Along the back of a construction-set jet runs a red covering piece, which a child shapes by hand without a tool and which also helps to keep the frame below from folding. It lies on two flat brackets, 12.4 mm long and 12 mm wide, with M3.5 bolts 50.8 mm apart, then comes down over a hump to a third M3.5 bolt, about 99 mm behind the first and 15 mm below the brackets' tops, where it overlaps a similar piece that slopes down at 26° to them. It has to pack flat in the box, suit the set's grid of 4.2 mm holes at 12.7 mm, and be supplied 50,000 times a year.

Packing flat and bending by hand settle the thickness: 0.3 mm DC01 steel, which takes a seventh of the bending moment of a 0.8 mm strip, by (0.3/0.8)². It is stamped flat, brushed and thinly painted.

Nine holes at 12.7 mm make it 101.6 mm between the end holes. The first and fifth meet the two brackets, and the ninth meets the joint.

The strip stays straight to 6.3 mm past the fifth hole, so it lies flat on its bracket. Then it turns 26° on a radius of 42 mm and runs straight to the joint. The bend strains the surface by 0.15/42 = 0.36%, well past the 0.1% or so at which this steel yields, so more than half of the bend stays and the bolts hold the rest.

Holes of 4.2 mm on 3.5 mm bolts take up small errors in a hand-made bend. The strip is 11.6 mm wide with round ends.

The model, in CadQuery:

```python
"""Nose spine, drawn as the child bends it; it is made and packed flat."""

import math
import cadquery as cq

PITCH = 12.7
SHEET = 0.8
HOLE = 4.2
EAR = 7  # from a U-bracket's back to the first hole of its ear
NOSE_ANGLE = 19
TAIL_ROOT = 10 * PITCH
SPINE_W, SPINE_T, SPINE_HOLES = 11.6, 0.3, 9
HUMP_LEAD, HUMP_R = 6.3, 42
DIP_LEAD, DIP_R, DIP_ANGLE = 6.3, 20, 23  # a dip in the similar piece behind, which helps to set the slope at the joint
VALLEY_LEAD, VALLEY_R = 3.6, 18
SPINE_SHIFT = 0.25  # the strips are drawn toward each other in the play of their holes, and so is the bolt that joins them


def sin(degrees):
    return math.sin(math.radians(degrees))


def cos(degrees):
    return math.cos(math.radians(degrees))


def heading(a, b):
    return math.degrees(math.atan2(b[1] - a[1], b[0] - a[0]))


def onward(point, angle, ahead, aside=0):
    return point[0] + ahead * cos(angle) - aside * sin(angle), point[1] + ahead * sin(angle) + aside * cos(angle)


def corner(near, base, far):
    """The angle of a triangle between its sides near and base."""
    return math.degrees(math.acos((near**2 + base**2 - far**2) / (2 * near * base)))


def walk(path, distance):
    """Place and heading at a distance along a path of (length, degrees turned) from the origin."""
    point, angle = (min(distance, 0), 0), 0
    for length, turn in path:
        run = min(max(distance, 0), length)
        turned = turn * run / length
        chord = 2 * run / math.radians(turned) * sin(turned / 2) if turned else run
        point, angle, distance = onward(point, angle + turned / 2, chord), angle + turned, distance - length
    return onward(point, angle, max(distance, 0)), angle


def arc(radius, turn):
    return radius * math.radians(abs(turn)), turn


HUMP = onward((0, 0), NOSE_ANGLE, 4 * PITCH)
TAIL_FOOT = (TAIL_ROOT, 0)
TAIL_ANGLE = heading(TAIL_FOOT, HUMP) - corner(2 * PITCH, math.dist(TAIL_FOOT, HUMP), 8 * PITCH)
DIP = [(PITCH + DIP_LEAD, 0), arc(DIP_R, -DIP_ANGLE), arc(DIP_R, DIP_ANGLE)]
DIP.append((3 * PITCH + VALLEY_LEAD - sum(length for length, _ in DIP), 0))
DIP_RUN, DIP_RISE = walk(DIP, 3 * PITCH + VALLEY_LEAD)[0]
TAIL_TOP = EAR + SHEET  # the similar piece behind lies on a flat strip, one sheet above its own bracket
HUMP_CENTRE = onward((0, 0), NOSE_ANGLE, SPINE_SHIFT + 4 * PITCH + HUMP_LEAD, EAR + SPINE_T / 2 - HUMP_R)
VALLEY_CENTRE = onward(TAIL_FOOT, TAIL_ANGLE, 6 * PITCH - SPINE_SHIFT - DIP_RUN, TAIL_TOP + SPINE_T / 2 + DIP_RISE + VALLEY_R)
BACK_SLOPE = math.degrees(math.asin((HUMP_R + VALLEY_R - SPINE_T) / math.dist(HUMP_CENTRE, VALLEY_CENTRE))) - heading(HUMP_CENTRE, VALLEY_CENTRE)
SPINE_L = (SPINE_HOLES - 1) * PITCH
NOSE_SPINE_PATH = [(4 * PITCH + HUMP_LEAD, 0), arc(HUMP_R, -NOSE_ANGLE - BACK_SLOPE)]  # taut between its two brackets
path = NOSE_SPINE_PATH


def place(distance, aside=0):
    (x, z), angle = walk(path, distance)
    return onward((x, z + SPINE_T / 2), angle, 0, aside)


def station(distance):
    x, z = place(distance)
    return cq.Plane(cq.Location((x, 0, z), (0, -walk(path, distance)[1], 0)))


marks = [-SPINE_W / 2, *[sum(length for length, _ in path[: k + 1]) for k in range(len(path))], SPINE_L + SPINE_W / 2]
start, bend, unbend, end = marks
middle = (bend + unbend) / 2
part = (
    cq.Workplane("XZ")
    .moveTo(*place(start, -SPINE_T / 2))
    .lineTo(*place(bend, -SPINE_T / 2))
    .threePointArc(place(middle, -SPINE_T / 2), place(unbend, -SPINE_T / 2))
    .lineTo(*place(end, -SPINE_T / 2))
    .lineTo(*place(end, SPINE_T / 2))
    .lineTo(*place(unbend, SPINE_T / 2))
    .threePointArc(place(middle, SPINE_T / 2), place(bend, SPINE_T / 2))
    .lineTo(*place(start, SPINE_T / 2))
    .close()
    .extrude(SPINE_W / 2, both=True)
)

for distance, side in ((0, -1), (SPINE_L, 1)):  # round ends
    disc = cq.Workplane(station(distance)).circle(SPINE_W / 2 - 0.01).extrude(2 * SPINE_T, both=True)
    waste = (
        cq.Workplane(station(distance))
        .moveTo(side * SPINE_W / 2, 0)
        .rect(SPINE_W, 2 * SPINE_W)
        .extrude(SPINE_T, both=True)
        .cut(disc)
    )
    part = part.cut(waste)

for k in range(SPINE_HOLES):
    part = part.cut(cq.Workplane(station(k * PITCH)).circle(HOLE / 2).extrude(2 * SPINE_T, both=True))

result = part
```
